- Closes the open front of a plastic sleeve and hollow hand grip at the tool end of a robot arm, once the wiring is in.
- Datum: tool face on the arm's axis; depths run back from it.
- Metal flange: 63 mm rim down to 13 deep, then a step out to 76 mm.
- Sleeve: ends at 17 deep, 83 mm outside, 76.6 mm bore.
- Grip: ends at the same depth, with 3 mm walls. Its half width is 29 mm at 24 mm from the axis and 18 mm at 87; a shallow arch closes it at 89 mm, with 15 mm corners.
- Tools may reach 6 mm back over the rim.
- It sees knocks and hands, but the arm is not pulled by it. It need not come off again.
- The sleeve is painted white, and the two should look like one piece. 200 a year.

The cap meets a moulded sleeve and takes the same paint, so it is moulded in PC-ABS too. It is bonded on, since nobody has to open it and screws would show.

Round the flange it is a ring 83 mm across that starts at the seam and ends 7 mm behind the tool face, clear of the tool. A narrow land inside stops on the flange's step at 13 deep and sets the height. The hole clears the 63 mm rim by 0.3 mm all round.

Over the grip it continues as a 3 mm lid. A lip 2.5 mm high and 1.5 thick at its root enters the grip with 0.15 mm of play at the outer end, which lines up the outlines and gives the glue a wall to hold. Along the sides the play reaches about 0.6 mm, which the glue has to fill.

The front wall is also 3 mm. The mould parts on the seam, so its line disappears in the joint. Round faces have 1° of draft, and the front edge is rounded to 3 mm for hands. The lip's walls and ends have 1° too, since straight ones would scrape along the steel as the cap leaves the mould. That takes 0.04 mm off each side, so the lip's edge is 1.4 mm thick.

CAD program (CadQuery, mm):

```python
"""Nose cap."""

import math
import cadquery as cq

DRAFT = 1  # of the moulded pieces, in degrees
FLANGE_D = 63
FLANGE_PROUD = 7
FLANGE_BODY_D = 76
FLANGE_STEP = 13
NOSE_PLAY = 0.3
NOSE_D = 83
NOSE_EDGE = 3
NOSE_SEAM = -17
NOSE_WALL = 3
CAP_LIP = (1.5, 2.5, 0.15)
GRIP_ROOT = 24
GRIP_OUT = 89
GRIP_W, GRIP_R = (29, 18), 15  # half width at its root and outside, corner radius
GRIP_ARCH = 2


def broken(points):
    """An outline of (radius, z), in which a third figure chamfers that corner."""
    out = []
    for k, (r, z, *size) in enumerate(points):
        for other in (points[k - 1], points[(k + 1) % len(points)]) if size else ():
            share = size[0] / math.dist(other[:2], (r, z))
            out.append((r + (other[0] - r) * share, z + (other[1] - z) * share))
        out += [] if size else [(r, z)]
    return out


def revolved(points):
    """A half section, revolved about Z."""
    return cq.Workplane("XZ").polyline(broken(points)).close().revolve(360, (0, 0, 0), (0, 1, 0))


def grip_section(under=0.0):
    """The outline of the grip's arch at the seam, so far under its skin."""
    (root, tip), out = (half - under for half in GRIP_W), under - GRIP_OUT
    arch = (
        cq.Workplane("XY", origin=(0, 0, NOSE_SEAM))
        .moveTo(-root, -GRIP_ROOT)
        .lineTo(-tip, out + GRIP_ARCH)
        .threePointArc((0, out), (tip, out + GRIP_ARCH))
        .lineTo(root, -GRIP_ROOT)
        .close()
    )
    return arch.val().fillet2D(GRIP_R - under, arch.vertices("<Y").vals())


def drafted(section, height, taper):
    """A section carried down by height, narrowing by taper."""
    end = section.offset2D(-height * math.tan(math.radians(taper)), "intersection")[0]
    return cq.Workplane(obj=cq.Solid.makeLoft([section, end.moved(cq.Location((0, 0, -height)))], True))


def make_nose_cap():
    """The front of sleeve and grip, bonded on at the seam. It stops on the flange's step."""
    (lip_t, lip_h, play), front, lean = CAP_LIP, -FLANGE_PROUD, math.tan(math.radians(DRAFT))
    outside, bore, body, floor = NOSE_D / 2, FLANGE_D / 2 + NOSE_PLAY, FLANGE_BODY_D / 2 + NOSE_PLAY + 0.1, front - NOSE_WALL

    arch = (
        cq.Workplane("XY")
        .add(grip_section())
        .toPending()
        .extrude(NOSE_WALL)
        .faces(">Z")
        .edges()
        .filter(lambda edge: edge.Center().y < -GRIP_ROOT - 1)
        .fillet(NOSE_WALL - 0.5)
    )

    lip_end = cq.Plane((0, -NOSE_D / 2 - NOSE_WALL, NOSE_SEAM), (1, 0, 0), (0, -1, lean))  # its ends have draft too
    lip = (
        drafted(grip_section(NOSE_WALL + play), lip_h, DRAFT)
        .cut(drafted(grip_section(NOSE_WALL + play + lip_t), lip_h, -DRAFT))
        .intersect(cq.Workplane(lip_end).rect(100, 20).extrude(60))
    )

    cap = revolved([(0, NOSE_SEAM), (outside, NOSE_SEAM), (outside - (front - NOSE_SEAM) * lean, front), (0, front)])
    cap = cap.edges(">Z").fillet(NOSE_EDGE).union(arch).union(lip)
    return cap.cut(
        revolved([(0, front), (bore + (front + FLANGE_STEP) * lean, front), (bore, -FLANGE_STEP), (bore + 2, -FLANGE_STEP), (bore + 2.1, floor, 0.5),
                  (body - (floor - NOSE_SEAM) * lean, floor, 0.5), (body, NOSE_SEAM), (0, NOSE_SEAM)])
    )


result = make_nose_cap()
```
